Shelves on our cart lock to the posts by a cone. You are designing what fills the space between post and collar; it must go on from the side, by hand, at any groove, and stay there until the collar comes down.

Datum: post axis, and mid-height of the collar. The post is 25.4 mm in diameter, with round grooves of 1 mm radius, 0.4 mm deep; one lies 7.5 mm above the datum, the others 25.4 mm apart. The collar is steel, 40 mm tall, with a conical bore of 30.65 mm at the bottom and 28.55 mm at the top, 1.5° a side.

Each collar brings 490 N down, and a castor hitting a sill adds a brief 169 Nm of bending. The joint must tighten under load and come free with a mallet. Dry indoor use. There are 18 such joints a cart and 5,000 carts a year.

Two equal halves make each sleeve, so one moulded part serves everywhere, 180,000 a year. ABS is stiff enough: 169 Nm over a 40 mm collar is a couple of about 6.3 kN, or 12 MPa mean on half the sleeve's height.

The outside follows the collar's 1.5° cone. Each edge stops 0.4 mm short of the middle, and the 0.8 mm gap between halves lets the collar squeeze them onto the post. A round rib, 0.35 mm high, sits in the groove and sets the height.

Four tongues reach 2.7 mm past the post's widest line and hook about 0.3 mm behind it. Each enters a notch in the other half with 0.25 mm of play a side. Their backs are flat, formed by the cavity, so they can spring off the core once it opens. The catch is light, but it only has to hold until the collar is on.

A sunk arrow points to the narrow end, which goes up.

The part in FreeCAD (millimetres):

```python
"""Sleeve half. One of two equal halves: a rib for the post's groove, and near each end two tongues that snap past the post's widest line."""

import FreeCAD as App
import Part
from FreeCAD import Vector
from math import cos, radians, sin, sqrt, tan

POST_D = 25.4
GROOVE_R = 1
GROOVE_DEEP = 0.4
TAPER = 1.5  # degrees a side
COLLAR_H = 40
COLLAR_BORE = 29.6
SLEEVE_BELOW = 2.5
SLEEVE_GAP, SLEEVE_TIGHT = 0.8, 0.06  # the gap lets the wedge squeeze the halves onto the post
RIB_Z, RIB_PLAY = 7.5, 0.05
TONGUE_W, TONGUE_REACH, TONGUE_LAND, TONGUE_PLAY, TONGUE_DRAFT = 4.5, 2.7, 0.7, 0.25, 5  # a tongue hooks 0.3 behind the post
CLIPS_AT = (13.5, -14.5)  # at each height both edges have a tongue, and a notch for the other half's
ARROW_L, ARROW_W, ARROW_DEEP = 16, 6, 0.6  # points to the top
RIB_DRAFT = 0.6


def way(angle):
    """The direction in the XZ plane that rises from +x by angle."""
    return Vector(cos(radians(angle)), 0, sin(radians(angle)))


def cone_r(z):
    """Radius of the cone on which collar and sleeve meet."""
    return COLLAR_BORE / 2 - z * tan(radians(TAPER))


def beyond_sleeve():
    """All that lies beyond the toothed edges of a sleeve half."""
    tongue, step = TONGUE_REACH + SLEEVE_GAP / 2, (TONGUE_W + TONGUE_PLAY) / 2
    slant = tongue * tan(radians(TONGUE_DRAFT))
    notch_half, tongue_half = TONGUE_W / 2 + TONGUE_PLAY, TONGUE_W / 2
    # a notch and the tongue next to it share one sloping flank
    teeth = [
        (-step - notch_half, 0),
        (-step - notch_half + slant, tongue),
        (-step + notch_half - slant, tongue),
        (step - tongue_half + slant, -tongue),
        (step + tongue_half - slant, -tongue),
        (step + tongue_half, 0),
    ]
    sides = []
    for edge in (1, -1):
        points = [(-edge * 2 * COLLAR_H, -2 * COLLAR_H), (-edge * 2 * COLLAR_H, 0)]
        for z in sorted(CLIPS_AT, reverse=edge < 0):
            points += [(z + edge * along, out) for along, out in teeth]
        points += [(edge * 2 * COLLAR_H, 0), (edge * 2 * COLLAR_H, -2 * COLLAR_H)]
        outline = Part.makePolygon([Vector(SLEEVE_GAP / 2 + out, 0, z) for z, out in points + points[:1]])
        sides.append(Part.Face(outline).extrude(Vector(0, edge * 2 * COLLAR_H, 0)))
    return sides[0].fuse(sides[1])


low, high, bore = -COLLAR_H / 2 - SLEEVE_BELOW, COLLAR_H / 2, POST_D / 2
rib_half = sqrt((GROOVE_R - RIB_PLAY)**2 - (GROOVE_R - GROOVE_DEEP)**2)
rib_top, rib_bottom = Vector(bore, 0, RIB_Z + rib_half), Vector(bore, 0, RIB_Z - rib_half)
wall = Part.makePolygon([
    rib_bottom,
    Vector(bore, 0, low),
    Vector(cone_r(low) + SLEEVE_TIGHT / 2, 0, low),
    Vector(cone_r(high) + SLEEVE_TIGHT / 2, 0, high),
    Vector(bore, 0, high),
    rib_top,
])
rib = Part.Arc(rib_top, Vector(bore - GROOVE_DEEP + RIB_PLAY, 0, RIB_Z), rib_bottom).toShape()
sleeve = (
    Part.Face(Part.Wire(wall.Edges + [rib]))
    .rotated(Vector(0, 0, 0), Vector(0, 0, 1), 180)  # puts the seam in the half that is cut away
    .revolve(Vector(0, 0, 0), Vector(0, 0, 1), 360)
    .cut(beyond_sleeve())
)

for z in CLIPS_AT:  # flat backs, which the cavity leaves, so that the tongues can spring off the core
    back = sqrt(cone_r(z)**2 - (TONGUE_REACH - TONGUE_LAND)**2)
    back_h = 2 * TONGUE_W + 3 * TONGUE_PLAY
    for edge in (1, -1):
        sleeve = sleeve.cut(
            Part.makeBox(POST_D, 2, back_h, Vector(-POST_D / 2, -1, -back_h / 2))
            .rotated(Vector(0, 0, 0), Vector(0, 0, 1), -edge * RIB_DRAFT)
            .translated(Vector(0, edge * (back + 1), z))
        )

arrow_points = [
    Vector(cone_r(0) - ARROW_DEEP, across, 0) + way(TAPER + 90) * along
    for across, along in [
        (-ARROW_W / 6, 0),
        (ARROW_W / 6, 0),
        (ARROW_W / 6, ARROW_L - ARROW_W),
        (ARROW_W / 2, ARROW_L - ARROW_W),
        (0, ARROW_L),
        (-ARROW_W / 2, ARROW_L - ARROW_W),
        (-ARROW_W / 6, ARROW_L - ARROW_W),
    ]
]
arrow = Part.Face(Part.makePolygon(arrow_points + arrow_points[:1])).extrude(way(TAPER) * (2 * ARROW_DEEP))

result = sleeve.cut(arrow)
Part.show(result)
```
